A small shell on a wrist band protects a lithium cell of 22 × 20 × 4 mm and a charger board of 25 × 27.2 × 0.8 mm. From the middle of its rim, z up and y toward the hand, it closes over a base plate of 25.2 × 27.2 × 1.8 mm that carries the board and has barbs 0.7 mm proud and 14 mm long on both x sides, 0.8 to 1.8 mm up; a USB-C shell, 9 × 3.2 mm, faces −y at z 4.2, its plug up to 12.5 mm wide, and four 1.5 mm wires side by side leave at +y, centred on x −5, z 6.6, dipping inward by 20°, with a cable tie behind the wall against tugs. In the plane of the wall the plate has two tongues: one 9.1 mm wide under the socket, up to z 1.8, and one 6.6 mm wide under the wires, up to z 5.5. The cell is taped to the roof with 0.5 mm foam, height may not exceed 14 mm, the wearer knocks it on tables, and 50 are made yearly.

The stack sets the height: plate 1.8, board 0.8, 4.2 for components, cell 4, tape 0.5 and roof 1.2 make 12.5 mm. In plan the shell is 28 × 30 mm with 1.2 mm walls, and rounded shoulders take the knocks. Their inner radius is 2.8 mm under an outer one of 4 mm, about the same centre, which keeps them 1.2 mm thick too; an inner radius of 2.2 mm would leave only 0.95 mm there.

Grooves 0.5 mm deep catch the barbs, so no screws are needed. A bead round the foot, 0.6 mm proud, backs the wall where the grooves thin it, though not up to their top: it tapers off at 1.8 mm up, where 0.7 mm of wall is left. The barbs spread the wall only some 1.2 mm below that, so it bends little there. The bead is interrupted for 13 mm at the socket to let the charger's plug in.

The socket's opening, 9.5 × 3.8 mm, and the wires' slot, 7 × 2.2 mm, both run down to the rim. Board and wires therefore go in complete, with nothing to thread, and the plate's tongues fill most of what is left open below them. The wires' slot is tilted by 20° to match them, and a thickened wall behind it gives the cable tie a square seat.

Four ribs reach down to the board and hold it on the plate. PETG is printed with the flat top down and support under the shoulder and grooves.

CAD program (CadQuery, mm):

```python
"""Pod cover."""

import cadquery as cq

FIT = 0.2  # play between printed pieces
WIRE_SLOT = (7, 2.2)
TIE_BORE = (6.2, 1.6)
POD_W, POD_L, POD_H, POD_CORNER, POD_R, POD_WALL, POD_INNER_R = 28, 30, 12.5, 5, 4, 1.2, 2.8  # the shoulders are as thick as the wall
POD_FOOT, POD_FOOT_H, POD_FOOT_GAP = 0.6, 1.8, 13  # a bead round the pod's foot; it leaves room for the charger's plug
POD_BASE_T = 1.8
POD_CATCH_Z = 0.6
POD_CATCH_L = 14
POD_BARB = 0.7
POD_LEAD_IN = 0.3
POD_RIBS = (20, 26)
POD_RIB = (1.6, 2.4)
CHARGER_T = 0.8
USB_OPENING, USB_Z = (9.5, 3.8), 4.2  # USB-C receptacle
POD_WIRE_X, POD_WIRE_Z, POD_WIRE_DIP = -5, 6.6, 20  # the harness of four wires dips into the pod


POD_WIRE = cq.Location((POD_WIRE_X, (POD_L - POD_WALL) / 2, POD_WIRE_Z), (1, 0, 0), POD_WIRE_DIP)
TIE_SEAT = POD_WIRE * cq.Location((0, -POD_WALL - FIT, 0))


def rounded_block(width, length, height, corner):
    return cq.Workplane().rect(width, length).extrude(height).edges("|Z").fillet(corner)


room = (
    rounded_block(POD_W - 2 * POD_WALL, POD_L - 2 * POD_WALL, POD_H - POD_WALL, POD_CORNER - POD_WALL)
    .faces(">Z").edges().fillet(POD_INNER_R)
)
# Ribs hold the charger board down
ribs = (
    cq.Workplane(origin=(0, 0, POD_BASE_T + CHARGER_T))
    .rarray(*POD_RIBS, 2, 2)
    .box(*POD_RIB, POD_H, centered=(True, True, False))
)
tie_stop = (  # takes the pull of the harness's tie
    cq.Workplane()
    .box(WIRE_SLOT[0] + 2 * POD_WALL, POD_H, POD_H, centered=(True, False, False))
    .val()
    .moved(TIE_SEAT * cq.Location((0, 0, -TIE_BORE[1])))
)
room = room.cut(ribs).cut(cq.Workplane(obj=tie_stop))

foot = (
    rounded_block(POD_W + 2 * POD_FOOT, POD_L + 2 * POD_FOOT, POD_FOOT_H, POD_CORNER + POD_FOOT)
    .faces(">Z").edges().chamfer(POD_FOOT)
    .cut(
        cq.Workplane(origin=(0, -POD_L / 2 - POD_WALL, 0))
        .box(POD_FOOT_GAP, POD_WALL, POD_FOOT_H, centered=(True, False, False))
    )
)

cover = (
    rounded_block(POD_W, POD_L, POD_H, POD_CORNER)
    .faces(">Z").edges().fillet(POD_R)
    .union(foot)
    .cut(room)
)
rim = cover.faces("<Z").val().innerWires()[0]
cover = cover.newObject(rim.Edges()).chamfer(POD_LEAD_IN)

# grooves for the base's barbs
x = POD_W / 2 - POD_WALL
half = [(x, POD_CATCH_Z), (x + POD_BARB - FIT, POD_CATCH_Z), (x + POD_BARB - FIT, POD_BASE_T), (x, POD_BASE_T + POD_BARB)]
grooves = (
    cq.Workplane("XZ")
    .polyline(half + [(-px, pz) for px, pz in reversed(half)])
    .close()
    .extrude(POD_CATCH_L / 2 + FIT, both=True)
)
cover = cover.cut(grooves)

for place, (width, height) in ((cq.Location((0, -POD_L / 2, USB_Z)), USB_OPENING), (POD_WIRE, WIRE_SLOT)):
    r = height / 2
    opening = (  # socket and harness slide in from the rim
        cq.Workplane(cq.Plane(place * cq.Location((0, 0, 0), (1, 0, 0), 90)))
        .moveTo(-width / 2, -POD_H)
        .lineTo(width / 2, -POD_H)
        .lineTo(width / 2, 0)
        .tangentArcPoint((width / 2 - r, r), relative=False)
        .lineTo(-width / 2 + r, r)
        .tangentArcPoint((-width / 2, 0), relative=False)
        .close()
        .extrude(POD_CORNER, both=True)
    )
    cover = cover.cut(opening)

result = cover
```
